A moving bridge drags one end of a cable chain along with it. This part joins the two. The datum is the midpoint between two M5 threads on the bridge's upright rear face.

- The threads are 30 mm apart, side by side. The face ends 30 mm to the right of the datum.
- The chain's end bracket rests on a level seat 52.7 mm above the datum. Its two M4 screws come from above, 36 mm apart from left to right, centred 90 mm to the right and 63 mm behind. The chain is 62 mm wide.
- Screw heads on the bridge limit the room to 50 mm on the left.
- Load: about 1 kg of chain, cables and hoses, with the bridge accelerating at up to 10 m/s².
- The chain's screws are to be driven from above alone, with no spanner held under the seat.
- 150 are needed each year.

The seat lies above, behind and to the right of the threads, so an angle wide enough to cover both places is the simplest link. It is 2 mm DC01, laser cut, with a single bend, then powder coated.

The sheet is 155 mm wide, from 30 mm left of the datum to 125 mm right, which carries the whole width of the chain. The upright leg is 65 mm high and the seat 75 mm deep.

About 10 N of weight acts 62 mm behind the upright leg. Even if only the 60 mm of width that the bridge backs takes it, that gives 620 / (60 × 2² / 6) = 16 MPa, and the jerks of the bridge add a similar load. The gauge is therefore chosen for stiffness, not strength.

Two 5.5 mm holes take the M5 screws. Under the seat, two M4 clinch nuts in 5.4 mm holes let the chain be screwed down from above alone.

The part in FreeCAD (millimetres):

```python
"""Y chain arm. The origin is the whole machine's: the brief's datum lies at (595, 988, 1095), with x to the right, y to the rear and z up."""

from math import cos, radians, tan
import FreeCAD as App
import Part
from FreeCAD import Vector

SKIN = 1.0
BRACKET = 2.0
BEND_R = 2
CLEAR = {3: 3.4, 4: 4.5, 5: 5.5, 6: 6.6, 16: 17}  # ISO 273
CLINCH = {3: (4.2, 6.3, 1.5), 4: (5.4, 7.9, 2), 5: (6.4, 8.7, 2), 6: (8.7, 11, 4)}  # hole, body, height
LEDGE = 975
WELL_R = 550
PROFILE_LOW = -25
CARRIAGE_W = 90
CARRIAGE_TOP = 35
FOOT_T = 12
Y_RIGHT = WELL_R + CARRIAGE_W / 2
Y_HEIGHT = LEDGE + FOOT_T - PROFILE_LOW
SADDLE_Z = Y_HEIGHT + CARRIAGE_TOP
BEAM_Y = 955
BEAM_BACK = BEAM_Y - PROFILE_LOW
ANGLE_T = 8
ANGLE_OUT = 30
CHAIN_PITCH = 46
CHAIN_SOLE = 13.5
CHAIN_HOLES = 36
CHAIN_KNEE = 30
CHAIN_LOW = 3
CHAIN_RISE = CHAIN_PITCH / tan(radians(CHAIN_KNEE / 2))
Y_CHAIN_X, Y_CHAIN_FIXED, Y_CHAIN_UP = 685, 775, 9  # middle of the chain, its fixed end, and the links in its upper run
Y_CHAIN_MOVING = Y_CHAIN_FIXED + (Y_CHAIN_UP - CHAIN_LOW) * CHAIN_PITCH
Y_CHAIN_Z = LEDGE + SKIN + CHAIN_SOLE
Y_ARM_Z = Y_CHAIN_Z + CHAIN_RISE - CHAIN_SOLE
Y_ARM_SCREWS = [(-15, 48), (15, 48)]


def folded(start, bend, end, t, x):
    """The section of a sheet bent once, from a level flange down into an upright one: its outer face runs through the (y, z) points."""
    r = BEND_R + t
    cy, cz = bend[0] + r, bend[1] - r  # centre of the bend
    c45 = cos(radians(45))
    a = Vector(x, start[0], start[1])
    b = Vector(x, cy, bend[1])
    c = Vector(x, bend[0], cz)
    d = Vector(x, end[0], end[1])
    e = Vector(x, end[0] + t, end[1])
    f = Vector(x, bend[0] + t, cz)
    g = Vector(x, cy, bend[1] - t)
    h = Vector(x, start[0], start[1] - t)
    outer = Part.Arc(b, Vector(x, cy - r * c45, cz + r * c45), c)
    inner = Part.Arc(f, Vector(x, cy - BEND_R * c45, cz + BEND_R * c45), g)
    lines = [
        Part.LineSegment(a, b), outer, Part.LineSegment(c, d), Part.LineSegment(d, e),
        Part.LineSegment(e, f), inner, Part.LineSegment(g, h), Part.LineSegment(h, a),
    ]
    return Part.Face(Part.Wire([line.toShape() for line in lines]))


def holes(shape, points, d, depth, way):
    """Holes from the points, along the way given."""
    return shape.cut([Part.makeCylinder(d / 2, depth, p, way) for p in points])


def y_chain_screws():
    return [Vector(Y_CHAIN_X + side * CHAIN_HOLES / 2, Y_CHAIN_MOVING, Y_ARM_Z) for side in (-1, 1)]


y = BEAM_BACK + ANGLE_T
section = folded((Y_CHAIN_MOVING + 12, Y_ARM_Z), (y, Y_ARM_Z), (y, SADDLE_Z + 36), BRACKET, Y_RIGHT - ANGLE_OUT)
arm = section.extrude(Vector(155, 0, 0))
arm = holes(arm, [Vector(Y_RIGHT + dx, y, SADDLE_Z + dz) for dx, dz in Y_ARM_SCREWS], CLEAR[5], BRACKET, Vector(0, 1, 0))
arm = holes(arm, y_chain_screws(), CLINCH[4][0], BRACKET, Vector(0, 0, -1))

result = arm
Part.show(result)
```
